Spacer rings are needed on both sides of a preloaded bearing pair on a ball screw, in vacuum.
- Journal: 7.992 mm in diameter; the ring must slide on by hand.
- Bearing side: it may touch only the inner ring, which is 8 mm in bore and 12.4 mm outside. The balls and the outer ring start beyond that.
- Other side: on one, the end of the 12 mm screw thread, which the ball groove notches; on the other, a locknut 14 mm across flats.
- Both of these faces stand 5 mm from the bearing.
- Axial load: about 1,440 N from the locknut, plus up to 850 N of thrust.
- The bearings must not be tilted by it.
- Two per stage, 400 a year.

Neither the notched thread end nor the wide locknut should press on the bearing directly, so each gets a plain ring with full, flat faces. An outside diameter of 11.5 stays on the inner ring's 12.4 land and clear of the balls. The bore is 8.03, which leaves 0.04 mm on the journal.

With 0.3 mm chamfers on every edge, about 35 mm² of face is left. Under 1,440 + 850 N that is 66 MPa, low for 420 stainless. The length is the 5 mm between the faces.

It is turned and reamed from bar. Both ends are then ground parallel, because any wedge would tilt the inner rings and make the preload uneven. The two rings are identical, so they can't be mixed up.

The model, in build123d:

```python
"""Collar."""

from build123d import *

EDGE = 0.3  # chamfer on edges that a hand meets
COLLAR_D, COLLAR_L, COLLAR_BORE = 11.5, 5, 8.03
UP = (Align.CENTER, Align.CENTER, Align.MIN)

with BuildPart() as collar:
    Cylinder(COLLAR_D / 2, COLLAR_L, align=UP)
    Hole(COLLAR_BORE / 2)
    chamfer(collar.edges().filter_by(GeomType.CIRCLE), EDGE)

result = collar.part
```
